The turning body of a robot arm carries the shoulder. Datum: turning axis and base face; x forward, y left, z up, in mm.

- Turning reducer, below: face z 106, pilot Ø176, eight M10 on Ø204. Its Ø150 gear turns at z 138 to 154.
- Its motor, from above: face z 194 at (−30, −91), pilot Ø110, four M8 on Ø145.
- Shoulder axis: along y at x 160, z 410. Reducer from the right: face y −104, pilot Ø160, twelve M8 on Ø175. Motor from the left: face y −48, same pattern as the other.
- Upper arm: swings on the right. Its bumpers, at y −174, are stopped at 78° back and 178° forward.
- A Ø46 cable tube comes up the axis, with a 60 x 78 x 10 bearing and a 46 x 60 x 7 seal. Cables leave by an M36 x 1.5 fitting that faces right at (−186, −36, 218).
- Base, below: stands on z 0. Its drum, Ø336 outside and Ø318 inside, ends at z 145. In it, on the right, a steel stop dog, 30 wide at radius 133 and up to z 122, is thrown over by a lug of the body and lets it turn 175° either way. An 8 mm gauge pin through the drum at z 137, 11° right of forward, finds zero.
- Shoulder torque: ±1,500 N m working, 2,400 in emergencies.
- Greased gears; dusty workshop. 300 a year.

Two reducers at right angles need accurate bores in one stiff body that also houses two motors and a gear case. Ductile iron, sand-cast and milled on four sides, gives the hollow shape and takes reversing load. Machined faces carry 3 mm of stock.

The body is a tub with 9 mm walls, open above, so the turning motor drops in and cables can be reached. The floor outside the gear case is 16 mm thick, because the shoulder's tilt passes through it to the reducer. The gear room is Ø164: 7 mm clear of the gear all round.

One of the reducer's M10 holes lies under the pinion's pocket, whose floor is at z 133. Tapped 21 mm deep, it would need a tap drill 25.5 mm deep, to z 131.5, and the drill's 2.6 mm point would break through by 1 mm, so grease could creep out along the screw. So these eight holes are drilled 23 mm deep, which leaves 1.4 mm of iron over the point, and tapped 19 with a bottoming tap; the screws reach 18.

The seal's boss ends at z 181, but the motor's pad reaches over the edge of its bore and stands higher. One bore through both would have its lead-in at z 197, above the boss, and none where the seal enters. So the motor's pad is cut back to Ø62 above z 181, and the bore's mouth there has a 0.5 mm chamfer.

A Ø212 barrel on the shoulder axis takes the reducer from the right and the motor from the left, on either side of a 17 mm bulkhead. One block on a thickened wall stops both bumpers.

CAD program (CadQuery, mm):

```python
"""Waist."""

import math
import cadquery as cq

PITCH = {3: 0.5, 4: 0.7, 5: 0.8, 6: 1.0, 8: 1.25, 10: 1.5, 12: 1.75, 16: 2.0}


def top(x=0, y=0, z=0):
    return cq.Plane((x, y, z), (1, 0, 0), (0, 0, 1))


def under(x=0, y=0, z=0):
    return cq.Plane((x, y, z), (1, 0, 0), (0, 0, -1))


def left(x=0, y=0, z=0):
    return cq.Plane((x, y, z), (1, 0, 0), (0, 1, 0))


def right(x=0, y=0, z=0):
    return cq.Plane((x, y, z), (1, 0, 0), (0, -1, 0))


def front(x=0, y=0, z=0):
    return cq.Plane((x, y, z), (0, 1, 0), (1, 0, 0))


def rear(x=0, y=0, z=0):
    return cq.Plane((x, y, z), (0, 1, 0), (-1, 0, 0))


def polar(r, angle):
    return r * math.cos(math.radians(angle)), r * math.sin(math.radians(angle))


def radial(r, angle, z):
    """Faces outward at an angle about the Z axis."""
    return cq.Plane((*polar(r, angle), z), (*polar(1, angle + 90), 0), (*polar(1, angle), 0))


def raised(face, height):
    return cq.Plane(face.origin + face.zDir * height, face.xDir, face.zDir)


def ring(circle, count, first=0):
    return [polar(circle / 2, first + 360 * k / count) for k in range(count)]


def corners(u, v):
    return [(u, v), (-u, v), (-u, -v), (u, -v)]


def outline(points, radius=0):
    """A polygon with rounded corners; a point's third number is its own radius."""
    runs = []
    for k, point in enumerate(points):
        a, b, c = (cq.Vector(*points[(k + i) % len(points)][:2]) for i in (-1, 0, 1))
        r = point[2] if len(point) > 2 else radius
        if not r:
            runs.append((b,))
            continue
        u, v = (a - b).normalized(), (c - b).normalized()
        half = u.getAngle(v) / 2
        leg = r / math.tan(half)
        runs.append((b + u * leg, b + (u + v).normalized() * (r / math.sin(half) - r), b + v * leg))
    edges = []
    for run, following in zip(runs, runs[1:] + runs[:1]):
        if len(run) == 3:
            edges.append(cq.Edge.makeThreePointArc(*run))
        if (run[-1] - following[0]).Length > 1e-6:
            edges.append(cq.Edge.makeLine(run[-1], following[0]))
    return cq.Wire.assembleEdges(edges)


def oblong(u0, u1, v0, v1, radius=0):
    return outline([(u0, v0), (u1, v0), (u1, v1), (u0, v1)], radius)


def square(side, radius=0):
    return outline(corners(side / 2, side / 2), radius)


def lobe(a, ra, b, rb):
    """Two circles and the tangents between them."""
    a, b = cq.Vector(*a), cq.Vector(*b)
    way = math.degrees(math.atan2((b - a).y, (b - a).x))
    spread = math.degrees(math.acos((ra - rb) / (b - a).Length))
    p = [b + cq.Vector(*polar(rb, way + t)) for t in (-spread, 0, spread)]
    q = [a + cq.Vector(*polar(ra, way + t)) for t in (spread, 180, -spread)]
    return cq.Wire.assembleEdges([cq.Edge.makeThreePointArc(*p), cq.Edge.makeLine(p[2], q[0]),
                                  cq.Edge.makeThreePointArc(*q), cq.Edge.makeLine(q[2], p[0])])


def oval(u0, u1, v0, v1, fullness):
    """A section between an ellipse (fullness 2) and a rounded rectangle (4)."""
    points = []
    for c, s in ring(2, 24):
        r = (abs(c) ** fullness + abs(s) ** fullness) ** (-1 / fullness)
        points.append(cq.Vector((u0 + u1 + (u1 - u0) * r * c) / 2, (v0 + v1 + (v1 - v0) * r * s) / 2))
    return cq.Wire.assembleEdges([cq.Edge.makeSpline(points, periodic=True, parameters=[float(k) for k in range(25)])])


def swung(point, angle, about=(0, 0)):
    """Turned clockwise, and set off from a centre."""
    u, v = point
    c, s = polar(1, angle)
    return about[0] + u * c + v * s, about[1] - u * s + v * c


SHOULDER_X = 160
SHOULDER_Z = 410
STOCK = 3  # on the machined faces of castings
LEAD = 0.5  # lead-in chamfers
EDGE = 0.4  # chamfer at the mouths of the left pad's threads
FLOAT = 0.5  # end play of a ring that slides in its seat, where another bearing locates the shaft
PIN = 4
SERVO_FLANGE, SERVO_PILOT, SERVO_CIRCLE = 130, 110, 145
# Heights count from the output face.
J1_BODY, J1_FLANGE_TO, J1_LENGTH, J1_CASE_HOLES = 176, 48, 68, ring(204, 8, 22.5)
J2_BODY, J2_FLANGE, J2_FLANGE_TO, J2_CASE_HOLES = 160, 189, 32, ring(175, 12, 15)
GLAND = 36
GLAND_PITCH = 1.5
DRUM = 336
J1_Z = 58
DOG_R = 133
DOG_W = 30
J1_LUG = 24
J1_ZERO = radial(DRUM / 2, -11, 137)  # through the drum into a lug of the waist
WAIST_ROWS = [(148, -168, 168, -168, 168, 2), (180, -167, 181, -167, 165, 2), (212, -163, 199, -161, 152, 2.1), (244, -154, 217, -148, 134, 2.25),
              (276, -133, 232, -133, 116, 2.5), (308, -100, 244, -119, 96, 2.9), (342, -58, 253, -110, 72, 3.7), (376, -20, 258, -106, 52, 5), (410, 8, 259, -104, 41, 6.5)]
WAIST_WALL, FLOOR_Z, FLOOR_T = 9, 168, 10
SOLE_T, LUG_ROOT = 16, 6  # the floor outside the gear case, which carries the arm's tilt, and the blend of the stop's lug under it
SOLE_Z = FLOOR_Z + FLOOR_T - SOLE_T
SCOOP = [(-220, 254, 0), (-50, 262, 90), (20, 320, 120), (56, 375, 60), (63, 430, 0), (-220, 430, 0)]  # opens the tub, seen from the right
SCOOP_SLOPE = cq.Plane((SCOOP[2][0], 0, SCOOP[2][1]), (0, 1, 0), (math.cos(math.radians(33)), 0, -math.sin(math.radians(33))))
SCOOP_LIP = [(85, 0), (85, 100), (20, 100), (20, 70)]  # its left rim widens as it runs into the barrel
BARREL_Y, BARREL_END, BARREL_D, BARREL_END_D = -113, 46, 212, 202
MOUTH_R, MOUTH_TIP, MOUTH_TIP_R, MOUTH_WALL, MOUTH_PORT = 92, (124, 272), 34, 6, (-8, 292)
J2_Y, J2_MOTOR_Y, BULKHEAD = -136, -48, 17  # the unit's output face and the motor's flange
MODULE = 2
WHEEL_TEETH = 73
PINION_TEETH = 23
J1_MOTOR_ANGLE, J1_MOTOR_Z = 252, 194
J1_MOTOR = polar(MODULE * (WHEEL_TEETH + PINION_TEETH) / 2, J1_MOTOR_ANGLE)
J1_RING_Z, J1_RING, WHEEL_ROOM = J1_Z + J1_FLANGE_TO, 230, 164
WHEEL_BEARING, WHEEL_BEARING_Z = (60, 78, 10), 157  # 6812
TUBE_SEAL, TUBE_SEAL_Z = (46, 60, 7), 174  # its lip points down, at the grease
PINION_Z = 136
EYE_AT, PAD_AT, LUG_AT, OUTLET_AT = (-72, 95, 296), (-30, 172, 215), (30, -212, 191), (-186, -36, 218)
PAD, LUG, OUTLET_W, OUTLET_H = 50, 50, 66, 72
LUG_SCREWS = [(-13, 0), (13, 0)]
SHOULDER = (SHOULDER_X, SHOULDER_Z)
J2_BUMPER, J2_BUMPER_AT, J2_STOPS = (40, 20, 10), (82, -174, 130), (-78, 178)  # on both edges of the upper arm; they meet one block of the waist
ARM_FLAT = right(84, -137, FLOOR_Z + FLOOR_T + 2)  # clears the upper arm while its bumper gives
NAME_FLAT = radial(152, 125, 213)
J1_CASE = under(z=J1_RING_Z)
J1_BORE, J1_BORE_H = under(z=J1_Z + J1_LENGTH + 2), 22
J1_FLANGE = top(*J1_MOTOR, J1_MOTOR_Z)
J1_PILOT, J1_PILOT_H = top(*J1_MOTOR, J1_MOTOR_Z - 6), 6
J2_CASE = right(SHOULDER_X, J2_Y + J2_FLANGE_TO, SHOULDER_Z)
J2_BORE, J2_BORE_H = right(SHOULDER_X, J2_MOTOR_Y - BULKHEAD, SHOULDER_Z), J2_MOTOR_Y - BULKHEAD - J2_Y - J2_FLANGE_TO
J2_MOTOR = left(SHOULDER_X, J2_MOTOR_Y, SHOULDER_Z)
J2_NIPPLE = top(SHOULDER_X, -72, SHOULDER_Z + 107)
J1_VENT = top(-60, 30, FLOOR_Z + FLOOR_T)  # grease outlet


def pad(face, wire, length):
    return cq.Workplane(face).add(wire.moved(cq.Location(face))).toPending().extrude(length)


def rod(face, d, length):
    return cq.Workplane(face).circle(d / 2).extrude(length)


def block(x0, x1, y0, y1, z0, z1, radius=0):
    return pad(top(z=z0), oblong(x0, x1, y0, y1, radius), z1 - z0)


def turned(profile, face=top()):
    """Revolves (radius, height) points about the face's normal."""
    plane = cq.Plane(face.origin, face.xDir, face.yDir * -1)
    wire = outline(profile).moved(cq.Location(plane))
    return cq.Workplane(plane).add(wire).toPending().revolve(360, (0, 0, 0), (0, 1, 0))


def lofted(rows):
    sections = [oval(*row).moved(cq.Location(cq.Vector(0, 0, z))) for z, *row in rows]
    return cq.Workplane(obj=cq.Solid.makeLoft(sections))


def within(low, high):
    """Selects the edges that lie wholly inside a box."""
    return cq.selectors.BoxSelector(low, high, boundingbox=True)


def cored(floor, d, height):
    """The cast hollow of a seat, which leaves stock on its wall and floor."""
    return rod(raised(floor, STOCK), d - 2 * STOCK, height + STOCK)


def fit(floor, d, height):
    """An H7 bore with a lead-in chamfer."""
    return turned([(0, 0), (d / 2, 0), (d / 2, height - LEAD), (d / 2 + LEAD, height), (0, height)], floor)


def drilled(face, at, d, depth, pitch=0, drill=0, broken=False):
    """Drilled into a face. Tapped holes stand at their major diameter, and the tap drill goes three pitches deeper."""
    wall = [(d / 2, 1)]
    if broken:  # the mouth's edge
        wall = [(d / 2 + EDGE, 1), (d / 2 + EDGE, 0), (d / 2, -EDGE)]
    wall += [(d / 2, -depth)]
    if pitch:
        wall += [((d - pitch) / 2, -depth), ((d - pitch) / 2, -(drill or depth + 3 * pitch))]
    tool = turned([(0, wall[0][1]), *wall, (0, wall[-1][1])]).val()
    return cq.Workplane(face).pushPoints(at).eachpoint(lambda loc: tool.moved(loc), True)


def tapped(face, at, size, depth, pitch=None, drill=0, broken=False):
    return drilled(face, at, size, depth, pitch or PITCH[size], drill, broken)


def waist_room():
    rows = [(z, x0 + WAIST_WALL, x1 - WAIST_WALL - 1, y0 + WAIST_WALL, y1 - WAIST_WALL - 1, n) for z, x0, x1, y0, y1, n in WAIST_ROWS]
    rows[0], rows[-1] = (rows[0][0] - 1, *rows[0][1:]), (rows[-1][0] + 1, *rows[-1][1:])
    return (
        lofted(rows)
        .cut(pad(right(0, J2_MOTOR_Y - MOUTH_WALL), lobe(SHOULDER, MOUTH_R + MOUTH_WALL, MOUTH_TIP, MOUTH_TIP_R + MOUTH_WALL), -230))  # lines the J2 motor's mouth
        .cut(pad(raised(NAME_FLAT, -WAIST_WALL), outline(corners(40, 38), 8), 40))
        .cut(pad(raised(ARM_FLAT, -WAIST_WALL), oblong(-8, 90, -6, 100, 4), 40))
        .cut(pad(raised(SCOOP_SLOPE, WAIST_WALL), outline(SCOOP_LIP), -25))
    )


def j1_lug():
    """Meets the J1 stop's dog. Its foot lies in the waist's floor."""
    y0, y1 = WHEEL_ROOM / 2 + 10, DOG_R + DOG_W / 2
    return (
        block(-J1_LUG, J1_LUG, WHEEL_ROOM / 2 + 2, y1 + 8, SOLE_Z, FLOOR_Z)
        .union(block(-J1_LUG / 2, J1_LUG / 2, y0, y1, J1_RING_Z + 2, SOLE_Z + 2, 2))
        .edges(within((-J1_LUG / 2 - 1, y0 - 1, SOLE_Z - 1), (J1_LUG / 2 + 1, y1 + 1, SOLE_Z + 1)))
        .fillet(LUG_ROOT)
    )


def j2_stop():
    """A block outboard of the J1 motor, on a neck and a thickened wall."""
    x, y, z = J2_BUMPER_AT
    back = [swung((-x - J2_BUMPER[1], z + v), J2_STOPS[0], SHOULDER) for v in (-46, 22)]
    ahead = [swung((x + J2_BUMPER[1], z + v), J2_STOPS[1], SHOULDER) for v in (10, -42)]
    foot = ahead[0][1]
    return (
        pad(right(0, y + 15), outline([*ahead, *back, (-12, 322), (28, foot)], 3), 33)
        .union(pad(right(0, -116), oblong(38, 60, foot + 1, 326, 3), 45))
        .union(pad(right(0, -116), oblong(50, 65, foot + 2, 325, 3), 32))
        .union(pad(right(0, -105), outline([(38, foot + 1), (100, foot + 1), (100, 352), (56, 352), (38, 330)], 6), 18))
    )


def waist_casting():
    part = (
        lofted(WAIST_ROWS)
        .union(pad(left(*PAD_AT), square(PAD, 4), -52))
        .edges(within((-60, 100, 185), (0, 171, 245)))
        .fillet(6)
        .union(pad(right(*LUG_AT), square(LUG, 5), -80))
        .edges(within((0, -211, 161), (60, -125, 221)))
        .fillet(6)
        .cut(waist_room())
        .union(pad(NAME_FLAT, outline(corners(32, 27), 5), -16))
        .cut(pad(NAME_FLAT, outline(corners(32, 27), 5), 20))
        .cut(pad(right(0, 200), outline(SCOOP), 400))
        .cut(block(J1_MOTOR[0] - 70, 56, -200, -8, J1_MOTOR_Z + 26, 440, 6))  # the J1 motor's way in
        .union(pad(top(z=SOLE_Z), oval(-163, 171, -163, 162, 2), SOLE_T))
        .cut(pad(ARM_FLAT, oblong(0, 90, 0, 100, 6), 30))
    )
    barrel = [(0, 0), (BARREL_D / 2, 0), (BARREL_D / 2, 22), (BARREL_D / 2 - 2, 24),
              (BARREL_END_D / 2, BARREL_END - BARREL_Y + STOCK, 3), (0, BARREL_END - BARREL_Y + STOCK)]
    bosses = cq.Workplane(left(SHOULDER_X, BARREL_Y + 4, SHOULDER_Z)).pushPoints(ring(BARREL_D - 12, 12, 15)).circle(8).extrude(28)
    part = (
        part.union(turned(barrel, left(SHOULDER_X, BARREL_Y - STOCK, SHOULDER_Z)))
        .union(bosses)  # bosses behind the case screws
        .union(j2_stop())
        .cut(pad(right(0, J2_MOTOR_Y + STOCK), lobe(SHOULDER, MOUTH_R, MOUTH_TIP, MOUTH_TIP_R), -220))
        .cut(rod(front(70, *MOUTH_PORT), 44, 40))  # the J2 cables' way into the tub
        .cut(rod(right(SHOULDER_X, BARREL_Y - STOCK, SHOULDER_Z), BARREL_D + 6, 30))  # room for the upper arm's hub
        .cut(cored(J2_CASE, J2_FLANGE + 2, 9))
        .cut(cored(J2_BORE, J2_BODY, J2_BORE_H))
        .cut(rod(raised(J2_MOTOR, -30), SERVO_PILOT - 2 * STOCK, 40))
        .union(rod(J2_NIPPLE, 18, -12))
        .union(turned([(0, 0), (15, 0), (19, -40), (26, -72), (16, -92), (0, -92)], top(*EYE_AT)))
        .cut(turned([(0, -38), (8, -38, 4), (12, -93), (0, -93)], top(*EYE_AT)))  # cores the eyebolt's boss
        .union(pad(right(*OUTLET_AT), oblong(-27, 40, -OUTLET_H / 2, OUTLET_H / 2, 8), -OUTLET_W))
        .cut(pad(raised(right(*OUTLET_AT), -12), oblong(-20, 60, 10 - OUTLET_H / 2, OUTLET_H / 2 - 10, 6), 19 - OUTLET_W))
    )
    # the J1 gear case
    return (
        part.union(rod(top(z=J1_RING_Z - STOCK), J1_RING, 30))
        .union(rod(top(z=J1_RING_Z), WHEEL_ROOM + 24, FLOOR_Z - J1_RING_Z + 2))
        .union(rod(top(*J1_MOTOR, PINION_Z - 12), 76, FLOOR_Z - PINION_Z + 14))
        .cut(pad(top(*J1_MOTOR, J1_MOTOR_Z - 2), oblong(-70, 70, -110, 70, 6), 35))
        .union(pad(top(*J1_MOTOR, FLOOR_Z + 4), square(SERVO_FLANGE - 2, 24), J1_MOTOR_Z + STOCK - FLOOR_Z - 4))
        .cut(rod(top(z=J1_RING_Z - 10), WHEEL_ROOM, FLOOR_Z - J1_RING_Z + 10))
        .cut(cored(J1_BORE, J1_BODY, J1_BORE_H))
        .cut(cored(J1_PILOT, SERVO_PILOT, J1_PILOT_H))
        .cut(rod(top(*J1_MOTOR, PINION_Z), 50, 70))
        .union(rod(top(z=WHEEL_BEARING_Z), 96, TUBE_SEAL_Z + TUBE_SEAL[2] - WHEEL_BEARING_Z))
        .cut(rod(under(z=WHEEL_BEARING_Z + WHEEL_BEARING[2] - STOCK), WHEEL_BEARING[1] - 2 * STOCK, 10))
        .cut(rod(top(z=WHEEL_BEARING_Z), TUBE_SEAL[1] - 2 * STOCK, 50))
        .union(j1_lug())
        .union(pad(raised(J1_ZERO, -12), oblong(-8, 8, -9, FLOOR_Z + 4 - J1_ZERO.origin.z, 3), -15))
    )


WAIST_BELOW = [
    rod(J1_CASE, J1_RING + 8, STOCK),
    fit(J1_BORE, J1_BODY, J1_BORE_H),
    fit(under(z=WHEEL_BEARING_Z + WHEEL_BEARING[2] + FLOAT), WHEEL_BEARING[1], WHEEL_BEARING[2] + FLOAT),
    tapped(J1_CASE, J1_CASE_HOLES, 10, 19, drill=23),  # one lies under the pinion's pocket
]
WAIST_SHOULDER = rod(under(z=TUBE_SEAL_Z - 3), WHEEL_BEARING[1] - 6, 4)  # clears the bearing's inner ring
WAIST_ABOVE = [
    pad(J1_FLANGE, square(SERVO_FLANGE, 25), STOCK),
    fit(J1_PILOT, SERVO_PILOT, J1_PILOT_H),
    rod(top(*J1_MOTOR, PINION_Z - 3), 56, J1_MOTOR_Z - PINION_Z - 3),
    fit(top(z=TUBE_SEAL_Z), TUBE_SEAL[1], TUBE_SEAL[2]),
    rod(top(z=TUBE_SEAL_Z + TUBE_SEAL[2]), TUBE_SEAL[1] + 2, J1_MOTOR_Z + STOCK - TUBE_SEAL_Z - TUBE_SEAL[2]),  # cuts the motor's pad back from the seal's way in
    tapped(J1_FLANGE, ring(SERVO_CIRCLE, 4, 45), 8, 15),
]
WAIST_RIGHT = [
    rod(right(SHOULDER_X, BARREL_Y, SHOULDER_Z), BARREL_D + 6, 32),
    rod(J2_CASE, J2_FLANGE + 2, 9),
    fit(J2_BORE, J2_BODY, J2_BORE_H),
    tapped(J2_CASE, J2_CASE_HOLES, 8, 18),
]
WAIST_LEFT = [
    pad(J2_MOTOR, square(132, 18), STOCK),
    fit(raised(J2_MOTOR, -BULKHEAD - 1), SERVO_PILOT, BULKHEAD + 1),
    tapped(J2_MOTOR, ring(SERVO_CIRCLE, 4, 45), 8, 10.2),
]
HARNESS_THREAD = tapped(top(z=TUBE_SEAL_Z + TUBE_SEAL[2]), [(0, 41)], 5, 9)
WAIST_JIG = [
    tapped(top(*EYE_AT), [(0, 0)], 12, 24),
    tapped(left(*PAD_AT), corners(15, 15), 8, 14, broken=True),
    tapped(right(*LUG_AT), LUG_SCREWS, 6, 14),
    tapped(right(*OUTLET_AT), [(0, 0)], GLAND, 12, GLAND_PITCH),
    tapped(J2_NIPPLE, [(0, 0)], 6, 28),
    HARNESS_THREAD,
    tapped(J1_VENT, [(0, 0)], 8, FLOOR_T),
    drilled(J1_ZERO, [(0, 0)], 8, 22),
    drilled(rear(SHOULDER_X - BARREL_D / 2, -104, SHOULDER_Z), [(0, 0)], PIN, 6),
]
WAIST_FIXTURE = drilled(top(z=FLOOR_Z + FLOOR_T), [(-120, 45), (-126, -22), (-108, -70)], 9, SOLE_T)  # drains

cutters = cq.Workplane()
for cutter in [*WAIST_BELOW, WAIST_SHOULDER, *WAIST_ABOVE, *WAIST_RIGHT, *WAIST_LEFT, *WAIST_JIG, WAIST_FIXTURE]:
    cutters.add(cutter)

result = waist_casting().cut(cutters)
```
